A chip conveyor's belt runs on rollers at both edges, and something must stop it drifting sideways off its tracks, on the upper and the lower run and in both directions of travel, as it is reversed to free a jam. Measured from the conveyor's centre plane, the belt's rods end at 286 mm, with heads 12 across on one side and plain 8 mm tips on the other, the casing wall's inner face is at 293.5, and the rollers cover 264.5 to 274.2 on tracks that begin at 263.5. Head shaft and tail axle are 2,405 apart; the upper run needs guiding from 35 behind the head shaft, and the lower run up to 10 short of the tail axle. Coolant and fine chips reach the place, and 800 pieces are needed a year, four to a conveyor.

Between the rods' ends and the wall there is 7.5. If the belt used all of it, a roller would keep only 3.2 of its 9.7 width on the track. A bar 6 thick on the wall cuts the drift to 1.5, and the roller then overhangs by about 0.5.

The guide is S235 flat bar, 12 x 6, sawn to length and welded to the wall. Its 12 height matches the rods' heads, so a head bears over its full width.

Both ends are bevelled over 10.4 of length, a slope of 30 degrees to the travel. A rod that arrives off line is led in, whichever way the belt runs.

At 2,275 long, one piece serves all four places. It is shifted toward the head on the upper run and toward the tail on the lower one, so that each guide lines the belt up just before it meets the sprockets or the idlers.

The model, in OpenSCAD:

```openscad
// Side guide. The rods' ends run along it, which keeps the rollers on their track or rail. Both ends lead in, as the belt is reversed to free a jam.
// Drawn from one end, with x along the travel: y = 0 is the wall's inner face, -y points to the conveyor's centre plane, and z = 0 is level with the rods' middle.

$fn = 96;

TRACK_CLEAR = 65;
SIDE_GUIDE_T = 6;
SIDE_GUIDE_H = 12;
SIDE_GUIDE_LEAD = 60;
PITCH = 31.75;
HEAD_TEETH = 9;
SLATS = 160;
TAIL_PITCHES = 8;
RUN = (SLATS - (HEAD_TEETH + TAIL_PITCHES) / 2) / 2;  // pitches in each straight run
TRACK_L = RUN * PITCH - 2 * TRACK_CLEAR;

lead = SIDE_GUIDE_T * tan(SIDE_GUIDE_LEAD);

module guide() {
    linear_extrude(height = SIDE_GUIDE_H, center = true)
        polygon([
            [0, 0],
            [lead, -SIDE_GUIDE_T],
            [TRACK_L - lead, -SIDE_GUIDE_T],
            [TRACK_L, 0]
        ]);
}

guide();
```
